Glass beakers from 22 to 105 mm across creep about on the flat, painted steel deck of a bench mixer while it runs. Three of these are set round a beaker by hand to keep it in place, then pulled off and moved for the next size, often with wet gloves. Each carries a bought block magnet, 20 × 12 × 3 mm, whose face must lie on the deck for full pull. The push comes sideways, close to the deck. Nothing may scratch the glass, and spills and ethanol wipes are normal. Keep it below 40 mm high, so that it stays out of the way of hands at the beaker; with three to a machine, that makes 9,000 a year.

A beaker pushes low down, so a low foot stops it and a taller grip takes it off again. Both come in one ABS moulding, softer than glass and cheap at 9,000 a year.

The foot is 19 × 27 mm and 6 mm high, with rounded edges towards the glass. Its underside has a pocket 3 mm deep, as deep as the magnet, so the magnet lies flush with the deck. The pocket is 0.3 mm larger each way, for glue.

A magnet is hard to lift straight up, but easy to tilt. So a fin of 4.4 × 9 mm rises to 30 mm and gives a wet glove something to push. It stands off centre, and a 3 mm gusset, 11 mm high, braces its root along the longer side of the foot. The pocket also cores out the thick foot, and all walls have draft, so the piece leaves a plain two-part tool.

CAD program (build123d, mm):

```python
"""Beaker stop."""

from math import radians, tan
from build123d import *

STOP_FOOT, STOP_FOOT_H, STOP_FIN, STOP_H, STOP_DRAFT = (19, 27), 6, (4.4, 9), 30, 1
STOP_FIN_Y, STOP_GUSSET = 5.5, (3, 10, 11)
MAGNET = (12, 20, 3)


def lean(height, angle):
    return height * tan(radians(angle))


width, run, rise = STOP_GUSSET
with BuildPart() as stop:
    with BuildSketch():
        RectangleRounded(*STOP_FOOT, 4)
    extrude(amount=STOP_FOOT_H, taper=3 * STOP_DRAFT)
    fillet(stop.edges().group_by(Axis.Z)[-1], 2)
    with BuildSketch(Plane.XY.offset(STOP_FOOT_H)):
        with Locations((0, STOP_FIN_Y)):
            RectangleRounded(*STOP_FIN, 1.8)
    extrude(amount=STOP_H - STOP_FOOT_H, taper=STOP_DRAFT)
    fin = stop.edges(Select.LAST).group_by(Axis.Z)
    fillet(fin[0] + fin[-1], 1)
    with BuildSketch(Plane.XY.offset(STOP_FOOT_H)):  # gusset
        with Locations((0, STOP_FIN_Y)):
            RectangleRounded(width, STOP_FIN[1] / 2 + run, 1, align=(Align.CENTER, Align.MAX))
    with BuildSketch(Plane.XY.offset(STOP_FOOT_H + rise)):
        with Locations((0, STOP_FIN_Y)):
            RectangleRounded(width - 2 * lean(rise, STOP_DRAFT), STOP_FIN[1] / 2 - 1, 1, align=(Align.CENTER, Align.MAX))
    loft()
    with BuildSketch():  # pocket, with room for glue
        Rectangle(MAGNET[0] + 0.3, MAGNET[1] + 0.3)
    extrude(amount=MAGNET[2], taper=STOP_DRAFT, mode=Mode.SUBTRACT)

result = stop.part
```
